- Body of a hollow joint drive for a walking robot. It holds motor, reducer and output bearing in line.
- Depths are from its front face.
- Output bearing: outer ring Ø66 × 8, standing 0.5 proud of the front, rear face at 7.5. It rests on the reducer.
- Reducer's fixed ring: Ø65.96, from 7.5 to 26.5. Four Ø4 pins on Ø58 stand 1.9 out of its rear and carry its torque.
- Stator: Ø72, from 28.5 to 49.5, bonded.
- Rear cover: seats at 57.5 with a Ø72 spigot. The robot's links hold the drive through it with six M3 screws and four Ø3 dowels, all on Ø77.
- A ring on the front clamps the bearing and must be removable.
- The links' bores are Ø82.1.
- Peak torque 133 N m; dry indoor use.
- 900 a year.

Everything here is round and must share one axis, so I turn the housing from 7075 tube and anodise it.

The outside is Ø82, to slide into the links. One straight bore of Ø65.99 lets the reducer slide in and holds the bearing with a light press. A second of Ø72.04 takes the stator with room for adhesive. Between them stands a rib 2 thick with a Ø50 bore. It stops the reducer from the front and the stator from the rear, and its four holes take the reducer's pins. Each pin carries 133 / (4 × 0.029) = 1,150 N, about 150 MPa on the rib, which 7075 bears.

The front wall is 8 thick, enough for six M3 threads on Ø74 for the clamp ring. At the rear only 5 remains, so the threads on Ø77 have about 1 mm of metal on each side; I make them 9.5 long. Two M2 threads keep the cover on while the drive is out of its link. The bores' mouths have 0.4 lead-ins.

CAD program (build123d, mm):

```python
"""Large housing. z = 0 is the drive's output face; the housing's front face lies at z = -3.5, and depths run from there toward -z."""

import math
from types import SimpleNamespace
from build123d import *

FIT = 0.04  # play of a located or bonded seat
RACE_PRESS = 0.01
PIN_PLAY = 0.06
LEAD = 0.4  # lead-in chamfers
COARSE = {2: 0.4, 2.5: 0.45, 3: 0.5, 4: 0.7, 5: 0.8, 6: 1, 8: 1.25}
CORNERS = (45, 135, 225, 315)
LID_M = 2
LID_ANGLES = (158, 338)
GEAR_FLOOR = 1.5


def drive_size(**sizes):
    """A drive's sizes, with the levels that follow from them."""
    s = SimpleNamespace(**sizes)
    s.motor = sizes.get("motor", s)  # the size whose motor, board and rear cover it has
    s.z_race = -s.collar - s.race[2]
    s.z_rib = s.z_race - s.gears
    s.z_mesh = (s.z_race - s.web + s.z_rib + GEAR_FLOOR) / 2  # between the two steps of the planets
    s.relief = 0.5 * (s.gear_d < s.race[1])  # behind the inner race, where the housing's own shoulder takes the outer one
    s.z_stator = s.z_rib - s.rib
    s.z_motor = s.z_stator - s.stator[2]
    s.z_board = s.z_motor - s.posts - s.board
    s.z_lid = s.lid - s.length
    s.ledge_r = s.root_d / 2 + 1.25  # of the rear cover, under the board's inner edge
    s.z_spindle = s.z_motor + 2 * s.ball[2]
    s.bar_end = s.bar_top + s.bar - 1  # the next drive's back, from a fork's axis
    s.bar_mid = (s.bar_top + s.bar_end) / 2
    s.half = (s.length + s.floor + 0.5) / 2  # of the room in a fork
    s.proud = round(max(0, s.idler[2] + 0.8 - s.plate), 1)  # of the bearing on a fork's far side, over its plate
    return s


LARGE = drive_size(
    name="Large", d=82, nose_d=82, flats=82, length=64, collar=3, collar_d=55, seal_d=61, race=(50, 66, 8), gears=19, gear_d=66, module=1, web=2, carrier_d=56, sun_d=18, sun_key=(4, 1.5), rib=2, rib_bore=50, pin_pcd=58, pin_d=4,
    stator=(47, 72, 21), magnets=(40, 46), ball=(17, 26, 5), ball_name="6803", posts=2.5, post_r=31, board=1.6, lid=3, root_d=19.5, well_d=16.5, tube=(10, 11), funnel=7,
    hub_d=16, pilot=22, out_pcd=38, out_m=6, out_post=9, out_thread=11.5, dowel=(5, 14), rear_pcd=77, rear_m=3, rear_angles=(45, 90, 135, 225, 270, 315), rear_thread=9.5, key_d=3, key_angles=(67, 112, 247, 292),
    clamp_pcd=74, clamp_angles=range(30, 360, 60), socket=(13, 26, 10), cores=(2.5, 1.8), groove=8.5, channel=4, floor=5.5, floor_r=42.5, plate=5.5, bar=14, bar_d=88, bar_top=54, bar_m=5, bar_y=11.5, bar_pin=(5, 21), bar_half=26, idler=(30, 41, 5))
SMALL = drive_size(
    name="Small", d=55, nose_d=55, flats=55, length=48, collar=3, collar_d=34, seal_d=38, race=(30, 41, 5), gears=14, gear_d=41, module=0.6, web=1.5, carrier_d=35, sun_d=12, sun_key=(3, 1.2), rib=1.5, rib_bore=31, pin_pcd=36, pin_d=2.5,
    stator=(29.8, 46, 15), magnets=(25, 29), ball=(12, 21, 5), ball_name="6801", posts=2.2, post_r=19.5, board=1.2, lid=2.5, root_d=14.5, well_d=12, tube=(7, 8), funnel=4,
    hub_d=12, pilot=14, out_pcd=23, out_m=3, out_post=5, out_thread=8.5, dowel=(3, 12), rear_pcd=50.5, rear_m=2.5, rear_angles=CORNERS, rear_thread=8.5, key_d=2.5, key_angles=(57, 237),
    clamp_pcd=48, clamp_angles=CORNERS, socket=(12, 21, 8), cores=(1.6, 1.6), groove=6, channel=2.5, floor=3.5, floor_r=28.8, plate=5, bar=11, bar_d=57, bar_top=34, bar_m=3, bar_y=7, bar_pin=(3, 12.2), bar_half=15, idler=(25, 32, 4))
CALF = drive_size(**vars(SMALL) | dict(name="Calf", nose_d=67, flats=59.5, length=53, collar_d=40, seal_d=46, race=(30, 55, 10), funnel=9, clamp_pcd=60.5))
NOSE_WALL = 3  # of the Calf housing, behind its output bearing


def block(x0, x1, y0, y1, z0, z1):
    return Solid.make_box(abs(x1 - x0), abs(y1 - y0), abs(z1 - z0), Plane((min(x0, x1), min(y0, y1), min(z0, z1))))


def rod(d, start, end):
    return Solid.make_cylinder(d / 2, (Vector(end) - Vector(start)).length, Plane(start, z_dir=Vector(end) - Vector(start)))


def rod_z(d, z0, z1, x=0, y=0):
    return rod(d, (x, y, z0), (x, y, z1))


def outline(corners):
    """A flat face through corners (u, v) or (u, v, radius)."""
    face = Face(Wire.make_polygon([c[:2] for c in corners]))
    face = face if face.normal_at().Z > 0 else -face
    for radius in sorted({c[2] for c in corners if len(c) > 2}):
        face = face.fillet_2d(radius, [v for v in face.vertices() if any(c[2:] == (radius,) and math.dist(c[:2], (v.X, v.Y)) < 1e-6 for c in corners)])
    return face


def turned(profile, plane=Plane.XY):
    """The solid of revolution through corners (radius, height) or (radius, height, edge radius)."""
    return plane * Solid.revolve(Plane.XZ * outline(profile), 360, Axis.Z)


def cut(*shapes):
    add(list(shapes), mode=Mode.SUBTRACT)


def keep(shape):
    add(shape, mode=Mode.INTERSECT)


def polar(radius, *angles):
    return [(radius * math.cos(math.radians(a)), radius * math.sin(math.radians(a))) for a in angles]


def facing(point, way):
    """The place of a screw whose head bears at point and looks along way."""
    return Plane(point, z_dir=way).location


def eased(profile, *corners, by=LEAD):
    """A turning profile with the corners of these numbers chamfered."""
    out = []
    for k, p in enumerate(profile):
        near = (profile[k - 1], profile[(k + 1) % len(profile)])
        out += [tuple(round(a + (b - a) * by / math.dist(p, q), 4) for a, b in zip(p, q)) for q in near] if k in corners else [p]
    return out


def tapped(places, m, start, depth, blind=True):
    """Threads that begin start under the screws' heads; a blind one is drilled four pitches deeper."""
    core, end = (m - COARSE[m]) / 2, -start - depth
    below = [(core, end), (core, end - 4 * COARSE[m]), (0, end - 4 * COARSE[m])] if blind else [(0, end)]
    hole = turned([(0, -start), (m / 2, -start), (m / 2, end), *below])
    return [place * hole for place in places]


def rear_screws(s, thick):
    return [facing((x, y, -s.length - thick), (0, 0, -1)) for x, y in polar(s.rear_pcd / 2, *s.rear_angles)]


def clamp_screws(s):
    return [Pos(x, y, -0.5) for x, y in polar(s.clamp_pcd / 2, *s.clamp_angles)]


def lid_screws(s):
    return [facing((x, y, -s.length), (0, 0, -1)) for x, y in polar(s.d / 2 - 2.75, *LID_ANGLES)]


def keys_at(s):
    """The dowels that take a housing's torque through the rear cover into what carries it."""
    return polar(s.rear_pcd / 2, *s.key_angles)


def key_holes(s, play, z0, z1):
    return [rod_z(s.key_d + play, z0, z1, *p) for p in keys_at(s)]


def housing_profile(s):
    r, seat, gear, rib, motor, face = s.d / 2, (s.race[1] - RACE_PRESS) / 2, (s.gear_d - RACE_PRESS) / 2, s.rib_bore / 2, (s.stator[1] + FIT) / 2, -s.collar - 0.5
    shoulder = [(gear, s.z_race - s.relief), (s.seal_d / 2, s.z_race - s.relief), (s.seal_d / 2, s.z_race), (seat, s.z_race)] * (s is CALF)
    nose = [(s.nose_d / 2, s.z_race - NOSE_WALL), (r, s.z_race - NOSE_WALL)] * (s is CALF)
    return eased([(seat, face), (s.nose_d / 2, face), *nose, (r, s.z_lid), (motor, s.z_lid), (motor, s.z_stator), (rib, s.z_stator), (rib, s.z_rib), (gear, s.z_rib), *shoulder], 0, 1, 2 + len(nose), 3 + len(nose))


def nose_flats(s):
    """Where the two calf drives lie against each other."""
    if s.flats < s.nose_d:
        keep(block(-s.flats / 2, s.flats / 2, -s.nose_d, s.nose_d, -s.length, 0))


s = LARGE

with BuildPart() as part:
    add(turned(housing_profile(s)))
    nose_flats(s)
    cut(*tapped(clamp_screws(s), s.rear_m, s.collar, 6.5), *tapped(rear_screws(s, 0), s.rear_m, s.lid, s.rear_thread), *tapped(lid_screws(s), LID_M, s.lid, 4))
    cut(*[rod_z(s.pin_d + PIN_PLAY, s.z_rib, s.z_stator, *p) for p in polar(s.pin_pcd / 2, *CORNERS)], *key_holes(s, PIN_PLAY, s.z_lid, s.z_lid + 6))

result = part.part
```
